A 60 mm square beam carries two suction pads and turns on a flanged spindle. Design the piece that joins beam and spindle, so that the beam can be unbolted. Positions are from the spindle's axis.

- Spindle flange: 120 mm across, with a pilot of 42 mm diameter standing 6 mm proud.
- Four M10 cap screws (heads 16 mm across) enter from the beam's side, 45 mm above and below the axis and 22 mm to either side. Two 8 mm dowels stand 50 mm above and below it.
- The beam runs horizontally past the axis, its near face parallel to the flange.
- Where they are clamped, the pads' guides on the beam come no nearer than 200 mm.
- Loads: 270 Nm of tipping in any direction, and 600 Nm of torque.
- Outdoors. Make 60 a year.

A flat plate welded to the beam's near face is enough, because the screws sit above and below the beam: their heads clear it by 7 mm and can be reached with a key. It is laser-cut from 10 mm S355.

Tipping along the beam is the hard case, as the screws are only 44 mm apart that way. 270 Nm gives 6.2 kN per pair, or 3.1 kN per screw, acting 15 mm from the beam's face. That is 46 Nm on a strip about 30 mm wide, or some 92 MPa.

The plate is 126 mm high, just over the flange, and 180 mm along the beam, which gives long welds. Its corners have a 40 mm radius. The centre hole is 42.3 mm for the pilot and the screw holes are 11 mm. The two 8 mm dowel holes are drilled after welding, so that weld distortion doesn't shift them. The dowels take the torque if the screws slip.

CAD program (CadQuery, mm):

```python
"""Beam plate. x is vertical and y runs along the beam; z runs from the beam's near face to the spindle's flange."""

import math
import cadquery as cq

PLATE = 10  # thickness
PILOT_D = 42
FLANGE_PCD = 100
FLANGE_BOLTS = (26, 154, 206, 334)
FLANGE_DOWELS = (0, 180)
DOWEL_D = 8
BEAM_PLATE_L = 180


def polar(r, angle):
    return r * math.cos(math.radians(angle)), r * math.sin(math.radians(angle))


BOLT_SPOTS, DOWEL_SPOTS = ([polar(FLANGE_PCD / 2, angle) for angle in angles] for angles in (FLANGE_BOLTS, FLANGE_DOWELS))

plate = (
    cq.Workplane("XY")
    .rect(126, BEAM_PLATE_L)
    .extrude(PLATE)
    .edges("|Z")
    .fillet(40)
    .faces(">Z")
    .workplane(origin=(0, 0, PLATE))
    .hole(PILOT_D + 0.3)
    .pushPoints(BOLT_SPOTS)
    .hole(11)
    .faces(">Z")
    .workplane(origin=(0, 0, PLATE))
    .pushPoints(DOWEL_SPOTS)
    .hole(DOWEL_D)
)

result = plate
```
